This is one of the two leaves of a spring door hinge, screwed to a door or its frame. Heights are from mid-length, and distances from the hinge axis.

- Outline: 180 mm long, 40 mm from axis to outer edge.
- Four 5 mm countersunk wood screws (10 mm heads, 90 degrees) at heights -67.5, -22.5, 22.5 and 67.5 mm, and 24, 29, 24 and 29 mm out.
- A leaf of the same shape, turned end for end, interleaves on the same axis: six knuckles in all, at 30 mm pitch. Each gap between knuckles is 3.3 mm, for a washer 17 mm across.
- Washer sleeves of 12.08 mm press into the knuckles.
- A cap enters at height +90: plug 11.88 mm, head 16 mm.
- A pin, 2.6 mm over its knurl and tapered for its last 1 mm, crosses the axis at height 84.5, parallel to the plate. Its head reaches 9.7 mm out, and the other leaf must clear it.
- Loads: 450 N along the axis, 160 N across, 3.2 N m through the pin.
- Indoors, damp at times; bronze colour; light.
- 50,000 a year.

A light, bronze part with one constant section suggests extruded 6063-T6, anodised. Barrel and plate come as one profile, which is then sawn, notched and drilled.

The barrel is 16 mm to match the cap's head. Its 12 mm bore, reamed in line, grips the sleeves and clears the plug. The plate is 4 mm thick, so a 2.25 mm deep countersink leaves 1.75 mm under the screw head. Its back is tangent to the barrel, with a 2 mm blend.

The notches are 33.3 mm long, a knuckle pitch plus one washer gap, less at the leaf's end. They run to 11.5 mm from the axis, so the other leaf clears the pin head by over 2 mm.

The 2.5 mm pin hole goes through both walls, so the pin is held on each side of the cap. At 3.2 N m each wall takes about 240 N. The far wall has only 1 mm of full-width pin, which makes some 95 MPa. The alloy bears that.

The part in FreeCAD (millimetres):

```python
"""Leaf. Origin on the axis at mid-length; the pinned end knuckle is on top."""

import math

import FreeCAD as App
import Part
from FreeCAD import Vector

LEAF_L = 180
LEAF_W = 40  # axis to outer edge
LEAF_T = 4
BARREL_D = 16
BORE_D = 12
BORE_LEAD = 0.3  # at the cap's end: leads in its plug
BLEND_R = 2
EDGE_R = 0.4  # extruded corners at the outer edge
KNUCKLES = 6
NOTCH_X = 11.5  # axis to notch edge
SCREW_D, SINK_D = 5.5, 10  # for 5 mm countersunk wood screws, DIN 7997
SCREW_PITCH = 45
SCREW_X = (24, 29, 24, 29)
PIN_HOLE_D = 2.5  # through both walls, so that each pin works in double shear
PIN_INSET = 5.5  # from the leaf's end
WASHER_H = 3
LAND_H = 0.1
END_PLAY = 0.2
BARREL_R = BARREL_D / 2
FACE_Y = BARREL_R - LEAF_T  # the plate's back is tangent to the barrel
KNUCKLE_PITCH = LEAF_L / KNUCKLES
GAP = WASHER_H + LAND_H + END_PLAY
NOTCH_L = KNUCKLE_PITCH + GAP
NOTCH_Z = [(i + 0.5) * KNUCKLE_PITCH - LEAF_L / 2 for i in range(0, KNUCKLES, 2)]
SCREWS = [(x, (i + 0.5) * SCREW_PITCH - LEAF_L / 2) for i, x in enumerate(SCREW_X)]
PIN_Z = LEAF_L / 2 - PIN_INSET


def leaf_section(bore=BORE_D):
    """The extruded profile: barrel, tangent plate and the blend between them."""
    blend_y = FACE_Y - BLEND_R
    blend_x = math.sqrt((BARREL_R + BLEND_R) ** 2 - blend_y**2)
    k = BARREL_R / (BARREL_R + BLEND_R)
    mid_angle = (1.5 * math.pi + math.atan2(blend_y, blend_x)) / 2
    top = Vector(0, BARREL_R, 0)
    outer_top = Vector(LEAF_W, BARREL_R, 0)
    outer_bottom = Vector(LEAF_W, FACE_Y, 0)
    blend_start = Vector(blend_x, FACE_Y, 0)
    blend_mid = Vector(
        blend_x + BLEND_R * math.cos(mid_angle),
        blend_y + BLEND_R * math.sin(mid_angle),
        0,
    )
    blend_end = Vector(k * blend_x, k * blend_y, 0)
    outline = Part.Wire(
        [
            Part.LineSegment(top, outer_top).toShape(),
            Part.LineSegment(outer_top, outer_bottom).toShape(),
            Part.LineSegment(outer_bottom, blend_start).toShape(),
            Part.Arc(blend_start, blend_mid, blend_end).toShape(),
            Part.Arc(blend_end, Vector(-BARREL_R, 0, 0), top).toShape(),
        ]
    )
    bore_wire = Part.Wire([Part.makeCircle(bore / 2)])
    return Part.makeFace([outline, bore_wire], "Part::FaceMakerBullseye")


notches = [
    Part.makeBox(
        2 * NOTCH_X,
        2 * BARREL_D,
        NOTCH_L,
        Vector(-NOTCH_X, -BARREL_D, z - NOTCH_L / 2),
    )
    for z in NOTCH_Z
]
pin_hole = Part.makeCylinder(
    PIN_HOLE_D / 2, 2 * BARREL_D, Vector(-BARREL_D, 0, PIN_Z), Vector(1, 0, 0)
)

section = leaf_section().translated(Vector(0, 0, -LEAF_L / 2))
leaf = section.extrude(Vector(0, 0, LEAF_L))
outer_edges = [
    e
    for e in leaf.Edges
    if e.BoundBox.XMin > LEAF_W - 0.01 and e.BoundBox.ZLength > LEAF_L / 2
]
leaf = leaf.makeFillet(EDGE_R, outer_edges)
leaf = leaf.cut(
    Part.makeCone(
        BORE_D / 2,
        BORE_D / 2 + BORE_LEAD,
        BORE_LEAD,
        Vector(0, 0, LEAF_L / 2 - BORE_LEAD),
    )
)
for notch in notches:
    leaf = leaf.cut(notch)
for x, z in SCREWS:
    seat = Vector(x, FACE_Y, z)
    leaf = leaf.cut(Part.makeCylinder(SCREW_D / 2, BARREL_D, seat, Vector(0, 1, 0)))
    leaf = leaf.cut(Part.makeCone(SINK_D / 2, 0, SINK_D / 2, seat, Vector(0, 1, 0)))
leaf = leaf.cut(pin_hole)

result = leaf.removeSplitter()
Part.show(result)
```
